Needed: 50,000 a year of a rear cover that shuts a servo motor's optical encoder in against dust and water jets (IP55) at up to 90 °C. Datum: the rear face of the motor's bracket, on the shaft axis, y up, z to the rear.

- Encoder and wires: 50 mm diameter, reaching z = 17.5.
- Four M3 threads in the bracket, 6.5 mm deep, at (16, 26.3), (-26.3, 16), (-16, -26.3) and (26.3, -16).
- A 0.5 mm flat gasket at the joint, to be held at 0.4 mm.
- Cable socket on top, centred at x = -8, z = 13.5: flange 17 x 20 mm (20 along x), underside at y = 31.5, on a 1 mm gasket held at 0.8 mm. Its neck is 4.2 x 16.2 mm. Two M2 screws at ±(6.7 in x, 5 in z) from its centre.
- M5 mounting screws at (±24.75, ±24.75) need a 10 mm tool path.
- Otherwise within 60 mm square and z = 26.

A shell with a raised pad and bosses, at this volume, suits die casting in A380. The outside draws to the rear and the core to the front, and a slide forms the pad on top.

The inside is 52 mm round with a 2 mm back, and clears the wires by about 3 mm. Pockets behind three flats bring the wall there from 4 mm to 2.2 mm, nearer to the back's thickness. The outside has 0.7° of draft and the core 2°.

The screw heads sit in open corner notches at z = 16, so M3 x 22 screws get 6 mm of thread. Round each screw a land stands 0.4 mm proud and rests on the bracket: tightening cannot crush the gasket further. Two 0.8 mm bosses do the same under the socket and carry its M2 threads.

The window leaves 0.3 mm round the socket's neck, which locates the socket while its screws go in.

CAD program (FreeCAD, mm):

```python
"""Encoder cover. Its z = 0 is the gasket face, 0.4 mm behind the bracket's rear face; the axes point as in the brief."""

import math
import FreeCAD as App
import Part
from FreeCAD import Vector

SIDE = 60
LENGTH = 98.5
MOUNT_PCD = 70
MOUNT_XY = MOUNT_PCD / 2 * math.cos(math.radians(45))
EDGE_R = 1
CORE_DRAFT = 3
SCREW_ACROSS, SCREW_OUT = 16, 26.3  # screws in the ribs beside the channels
NOTCH_R = 3.3  # room for their heads
CLEAR = {2: 2.2, 2.5: 2.7, 3: 3.4}  # clearance holes, ISO 273
FLANGE_L = 10
FRAME_X, FRAME_L = FLANGE_L, 51.5
BRACKET_X, BRACKET_L = FRAME_X + FRAME_L, 14.5
CARRIER_X = BRACKET_X + BRACKET_L
GASKET_GAP = 0.4
LAND_R = 2.6
COVER_X = CARRIER_X + GASKET_GAP
COVER_L, COVER_CHANNEL_R, COVER_DRAFT, COVER_EDGE = LENGTH - COVER_X, 5.3, 0.7, 0.7
COVER_SEAT_X = 92
COVER_ROOM_D, COVER_BACK, COVER_POCKET_W, COVER_POCKET_OUT, COVER_CORE_DRAFT = 52, 2, 21, 27.8, 2
PAD_TOP = 30.7
SOCKET_X, SOCKET_Y = 89.5, -8
SOCKET_W = 17
SOCKET_L = 20
SOCKET_R = 3.5
SOCKET_SEAL_GAP = 0.8
SOCKET_BOSS_D = 3.4
SOCKET_SCREW = (5, 6.7)  # along z and x from the socket's centre; the second screw lies opposite
NECK_W = 4.2
NECK_L = 16.2
NECK_PLAY = 0.3
SOCKET_TAP = 4.6


def pinwheel(x, y):
    return [(x, y), (-y, x), (-x, -y), (y, -x)]


COVER_SCREWS = pinwheel(SCREW_ACROSS, SCREW_OUT)
SOCKET_SCREWS = [(s * SOCKET_SCREW[0], s * SOCKET_SCREW[1]) for s in (1, -1)]


def draft_inset(height, taper):
    return abs(height) * math.tan(math.radians(taper))


def outline(arcs, z=0.0):
    """A closed wire through arcs (x, y, radius, start angle, end angle), with straight lines between them."""
    points = []
    for x, y, r, start, end in arcs:
        angles = [math.radians(a) for a in (start, (start + end) / 2, end)]
        points.append([Vector(x + r * math.cos(a), y + r * math.sin(a), z) for a in angles])
    edges = []
    for i, arc in enumerate(points):
        edges.append(Part.Arc(*arc).toShape())
        following = points[(i + 1) % len(points)][0]
        if arc[2].distanceToPoint(following) > 1e-6:
            edges.append(Part.makeLine(arc[2], following))
    return Part.Wire(edges)


def turned(arcs, quarter):
    """The arcs turned about the origin by quarter turns."""
    return [(*pinwheel(x, y)[quarter], r, a + 90 * quarter, b + 90 * quarter) for x, y, r, a, b in arcs]


def body_section(channel_r, inset=0.0, z=0.0):
    """The square with its four corner channels."""
    wall = MOUNT_XY - channel_r - inset
    edge_r = EDGE_R - inset
    out = SIDE / 2 - inset - edge_r
    side = [
        (out, edge_r - wall, edge_r, -90, 0),
        (out, wall - edge_r, edge_r, 0, 90),
        (MOUNT_XY, MOUNT_XY, channel_r + inset, 270, 180),
    ]
    return outline([arc for i in range(4) for arc in turned(side, i)], z)


def rounded_rectangle(width, length, r, z=0.0):
    x, y = width / 2 - r, length / 2 - r
    return outline([(x, y, r, 0, 90), (-x, y, r, 90, 180), (-x, -y, r, 180, 270), (x, -y, r, 270, 360)], z)


def rounded_block(width, length, r, height, taper=0.0):
    """A rounded rectangle raised from z = 0, narrowing by the taper."""
    inset = draft_inset(height, taper)
    start = rounded_rectangle(width, length, r)
    end = rounded_rectangle(width - 2 * inset, length - 2 * inset, r - inset, height)
    return Part.makeLoft([start, end], True, True)


def head_notches(screws, r, z, height, taper=0.0):
    """A notch round each screw, open to the flat and to the channel beside it."""
    notch = rounded_block(4 * r, 4 * r, r, height, taper)
    return Part.makeCompound(
        [notch.translated(Vector(x + math.copysign(r, x), y + math.copysign(r, y), z)) for x, y in screws]
    )


# the socket's seat on the cover
PAD = App.Placement(
    Vector(SOCKET_Y, PAD_TOP, SOCKET_X - COVER_X),
    App.Rotation(Vector(0, 0, 1), Vector(1, 0, 0), Vector(0, 1, 0), "ZXY"),
)


def room_section(inset=0.0, z=0.0):
    corner_r = 1.6
    half = COVER_POCKET_W / 2
    join_y = half + corner_r
    join_x = math.sqrt((COVER_ROOM_D / 2 + corner_r) ** 2 - join_y**2)
    angle = math.degrees(math.atan2(join_y, join_x))
    pocket = [
        (join_x, -join_y, corner_r + inset, 180 - angle, 90),
        (COVER_POCKET_OUT - corner_r, corner_r - half, corner_r - inset, -90, 0),
        (COVER_POCKET_OUT - corner_r, half - corner_r, corner_r - inset, 0, 90),
        (join_x, join_y, corner_r + inset, 270, 180 + angle),
    ]
    arcs = []
    for quarter, following in ((0, 180), (2, 270), (3, 360)):
        arcs += turned(pocket, quarter)
        arcs.append((0, 0, COVER_ROOM_D / 2 - inset, 90 * quarter + angle, following - angle))
    return outline(arcs, z)


def cover_room():
    """The cored space in the cover: round, with a pocket behind three of the flats."""
    height = COVER_L - COVER_BACK
    end = room_section(draft_inset(height, COVER_CORE_DRAFT), height)
    room = Part.makeLoft([room_section(), end], True, True)
    return room.makeFillet(0.8, [e for e in room.Edges if e.CenterOfMass.z > height - 0.001])


def cover_window():
    """The way for the encoder's wires and plug through the top of the cover."""
    window = rounded_block(NECK_W + 2 * NECK_PLAY, NECK_L + 2 * NECK_PLAY, 1.2, -12, COVER_CORE_DRAFT)
    return window.transformed(PAD.toMatrix())


seat = COVER_SEAT_X - COVER_X
top = body_section(COVER_CHANNEL_R, draft_inset(COVER_L, COVER_DRAFT), COVER_L)
cover = Part.makeLoft([body_section(COVER_CHANNEL_R), top], True, True)
cover = cover.cut(head_notches(COVER_SCREWS, NOTCH_R, COVER_L, seat - COVER_L, COVER_CORE_DRAFT)).removeSplitter()
cover = cover.makeFillet(COVER_EDGE, [e for e in cover.Edges if e.CenterOfMass.z > COVER_L - 0.001])

# lands
lands = Part.Face(body_section(COVER_CHANNEL_R)).extrude(Vector(0, 0, -GASKET_GAP))
lands = lands.common(head_notches(COVER_SCREWS, LAND_R, 0, -GASKET_GAP))
cover = cover.fuse(lands).removeSplitter()

pad = rounded_block(SOCKET_W, SOCKET_L, SOCKET_R, 2, CORE_DRAFT).translated(Vector(0, 0, -2))
cover = cover.fuse(pad.transformed(PAD.toMatrix())).removeSplitter()
cover = cover.cut(cover_room())
cover = cover.cut(cover_window())
for x, y in COVER_SCREWS:
    cover = cover.cut(Part.makeCylinder(CLEAR[3] / 2, seat + GASKET_GAP, Vector(x, y, -GASKET_GAP)))

# bosses
boss_r = SOCKET_BOSS_D / 2
boss_top_r = boss_r - draft_inset(SOCKET_SEAL_GAP, CORE_DRAFT)
for x, y in SOCKET_SCREWS:
    boss = Part.makeCone(boss_r, boss_top_r, SOCKET_SEAL_GAP, Vector(x, y, 0))
    cover = cover.fuse(boss.transformed(PAD.toMatrix()))
for x, y in SOCKET_SCREWS:
    hole = Part.makeCylinder(2 / 2, SOCKET_TAP, Vector(x, y, SOCKET_SEAL_GAP - SOCKET_TAP))
    cover = cover.cut(hole.transformed(PAD.toMatrix()))

result = cover.removeSplitter()
Part.show(result)
```
